- Carries a motor's power receptacle above its rear bracket, leads four wires up to it and takes the pull of the cable. 10,000 a year.
- Datum: the bracket's flat top, height 0, on the receptacle's axis; y points to the motor's front.
- The top runs from y = -16.5 to 19.5. Ahead of it the motor's frame stands 1 mm higher.
- In the top: M4 threads at x = ±13.5, y = ±7.5, and a port for the wires, 17 x 22, centred at y = 1.5.
- Receptacle: 44.5 square, M4 screws on a 34.9 mm square, back 35 across and 10 deep, solder cups to 17 below its flange. The wires need about 10 mm to bend under the cups.
- Another plug stands behind, from y = -35.
- The receptacle's flange may lie up to 50 high.
- IP67, with a 1 mm flat gasket at each joint.

The receptacle is longer than the bracket's top, so this part has to overhang at both ends. I die cast it in A380 as a hollow box, 51 square at the foot and 32 high, with 2° of draft.

A cross-shaped well 40 wide leaves metal in the corners for the receptacle's M4 threads. Its floor is 3.5 thick, which leaves about 12 mm under the solder cups. The foot screws go in from inside the well before the receptacle closes it, so none of their holes opens to the outside.

Under the foot, two rails 0.8 high stand on the bracket beneath the screws. They carry the cable's pull metal to metal and stop the 1 mm gasket at 20 % squeeze.

With the foot 0.8 up and the frame 1 mm up, the overhang would touch. Its front edge is cut back by 1 mm, which leaves 0.8 clear. A low step at the rear ends at y = -30.5, short of the other plug.

CAD program (FreeCAD, mm):

```python
"""Connector pedestal."""

import math
import FreeCAD as App
import Part
from FreeCAD import Vector

FRAME_Z1 = 116
STOCK = 0.5
CORE_DRAFT = 3
CLEAR = {3: 3.4, 4: 4.5, 5: 5.5, 6: 6.6}
PITCH = {3: 0.5, 4: 0.7, 5: 0.8, 6: 1}
TAP_L = {3: 6.6, 4: 9.5, 5: 9.5, 6: 15}  # depth of blind threads
PEDESTAL_Z = 135.5
PEDESTAL_W = 51
PEDESTAL_H = 32
STEP_W, STEP_H, STEP_OUT = 48, 17, 30.5
WELL_W, WELL_FLOOR, FOOT_HOLES, FOOT_W = 40, 3.5, (27, 15), 8
PORT_W, PORT_L, PORT_Z = 17, 22, 134  # way for the leads
POWER_HOLES = 34.9
GASKET_GAP = 0.8


def lean(length, angle):
    return length * math.tan(math.radians(angle))


def profile(*corners):
    """A closed wire in the XY plane; a third number rounds that corner."""
    points = [Vector(c[0], c[1], 0) for c in corners]
    count = len(points)
    bends = []
    for i, corner in enumerate(corners):
        p = points[i]
        if len(corner) == 2:
            bends.append((p, None, p))
            continue
        radius = corner[2]
        back = (points[i - 1] - p).normalize()
        ahead = (points[(i + 1) % count] - p).normalize()
        half = back.getAngle(ahead) / 2
        run = radius / math.tan(half)
        middle = p + (back + ahead).normalize() * (radius / math.sin(half) - radius)
        bends.append((p + back * run, middle, p + ahead * run))
    edges = []
    for i, (start, middle, end) in enumerate(bends):
        if middle is not None:
            edges.append(Part.Arc(start, middle, end).toShape())
        edges.append(Part.LineSegment(end, bends[(i + 1) % count][0]).toShape())
    return Part.Wire(edges)


def turned(*corners):
    """A solid of revolution about Z from its half section (radius, z)."""
    face = Part.Face(profile(*corners))
    face.rotate(Vector(0, 0, 0), Vector(1, 0, 0), 90)
    return face.revolve(Vector(0, 0, 0), Vector(0, 0, 1), 360)


def block(width, length, radius, height, taper, y=0):
    """A drafted block on z = 0 with rounded corners, centred on (0, y)."""
    wires = []
    for z in (0, height):
        inset = lean(z, taper)
        a, b, r = width / 2 - inset, length / 2 - inset, radius - inset
        wire = profile((-a, y - b, r), (a, y - b, r), (a, y + b, r), (-a, y + b, r))
        wires.append(wire.translated(Vector(0, 0, z)))
    return Part.makeLoft(wires, True, True)


def rail(x):
    """A drafted slot shape under z = 0, along Y."""
    h = FOOT_HOLES[1] / 2
    wires = []
    for z in (0, -GASKET_GAP):
        r = FOOT_W / 2 - lean(-z, CORE_DRAFT)
        wires.append(Part.Wire([
            Part.LineSegment(Vector(x + r, -h, z), Vector(x + r, h, z)).toShape(),
            Part.Arc(Vector(x + r, h, z), Vector(x, h + r, z), Vector(x - r, h, z)).toShape(),
            Part.LineSegment(Vector(x - r, h, z), Vector(x - r, -h, z)).toShape(),
            Part.Arc(Vector(x - r, -h, z), Vector(x, -h - r, z), Vector(x + r, -h, z)).toShape(),
        ]))
    return Part.makeLoft(wires, True, True)


def grid(dx, dy, z=0):
    """Four places, dx and dy apart."""
    return [Vector(x, y, z) for x in (-dx / 2, dx / 2) for y in (-dy / 2, dy / 2)]


def drill_l(d):
    """Depth of the tap drill's full diameter."""
    return TAP_L[d] + 2 * PITCH[d]


def tapped(d):
    """A blind tapped hole under z = 0, with the drill's point."""
    r = (d - PITCH[d]) / 2
    return turned(
        (0, 0), (d / 2, 0), (d / 2, -TAP_L[d]), (r, -TAP_L[d]),
        (r, -drill_l(d)), (0, -drill_l(d) - lean(r, 31)),
    )


def peg(d, z0, z1, draft=CORE_DRAFT, edge=1):
    """A drafted boss or core pin, d across at z0, with a rounded end at z1."""
    tip = d / 2 - lean(abs(z1 - z0), draft)
    return turned((0, z0), (d / 2, z0), (tip, z1, edge), (0, z1))


def core_pin(d, z0, way):
    """The cored lead of a tapped hole."""
    return peg(d - PITCH[d] - 0.35, z0, z0 + way * 2 * d, 1.5, 0.5)


PORT_OFFSET = PEDESTAL_Z - PORT_Z


def pedestal_relief():
    """The front edge stands clear of the frame."""
    overhang = PEDESTAL_Z - FRAME_Z1
    x = -PEDESTAL_W
    wire = Part.makePolygon([
        Vector(x, overhang - 1.5, 0),
        Vector(x, overhang - 0.5, 1),
        Vector(x, PEDESTAL_W, 1),
        Vector(x, PEDESTAL_W, 0),
        Vector(x, overhang - 1.5, 0),
    ])
    return Part.Face(wire).extrude(Vector(2 * PEDESTAL_W, 0, 0))


def pedestal_well(top):
    """The cross-shaped well, with a rounded edge around its floor."""
    wires = []
    for z in (top, WELL_FLOOR):
        inset = lean(top - z, 1.5)
        a = WELL_W / 2 - inset
        b = (POWER_HOLES - 9) / 2 - inset
        r = 4 + inset
        wire = profile(
            (a, -b), (a, b), (b, b, r),
            (b, a), (-b, a), (-b, b, r),
            (-a, b), (-a, -b), (-b, -b, r),
            (-b, -a), (b, -a), (b, -b, r),
        )
        wires.append(wire.translated(Vector(0, 0, z)))
    well = Part.makeLoft(wires, True, True)
    floor_edges = [e for e in well.Edges if abs(e.CenterOfMass.z - WELL_FLOOR) < 0.01]
    return well.makeFillet(0.8, floor_edges)


def pedestal_casting():
    """The foot's underside is z = 0, 0.8 above the bracket's top, on which the rails stand; +y points to the motor's front."""
    top = PEDESTAL_H + STOCK
    part = block(PEDESTAL_W, PEDESTAL_W, 3.5, top, 2)
    part = part.fuse(block(STEP_W, STEP_OUT, 1.5, STEP_H, 2, y=-STEP_OUT / 2)).removeSplitter()
    part = part.cut(pedestal_relief())
    # Two rails, each under two screws, take the pull of the cable and set the gasket's squeeze
    for x in (-FOOT_HOLES[0] / 2, FOOT_HOLES[0] / 2):
        part = part.fuse(rail(x))
    part = part.removeSplitter()
    # Cored step, well, port and cored corners
    part = part.cut(block(STEP_W - 7, 4.5, 2, STEP_H - 3, 2.5, y=4.7 - STEP_OUT))
    part = part.cut(pedestal_well(top))
    part = part.cut(block(PORT_W, PORT_L, 4, WELL_FLOOR, -4, y=PORT_OFFSET))
    for place in grid(POWER_HOLES, POWER_HOLES):
        part = part.cut(core_pin(4, top, -1).translated(place))
        part = part.cut(peg(7, 0, 18, 2.5).translated(place))
    return part


part = pedestal_casting()
part = part.cut(Part.makeBox(2 * PEDESTAL_W, 2 * PEDESTAL_W, 10, Vector(-PEDESTAL_W, -PEDESTAL_W, PEDESTAL_H)))
for place in grid(POWER_HOLES, POWER_HOLES, PEDESTAL_H):
    part = part.cut(tapped(4).translated(place))
for place in grid(*FOOT_HOLES, -WELL_FLOOR):
    part = part.cut(Part.makeCylinder(CLEAR[4] / 2, 3 * WELL_FLOOR, place))

result = part
Part.show(result)
```
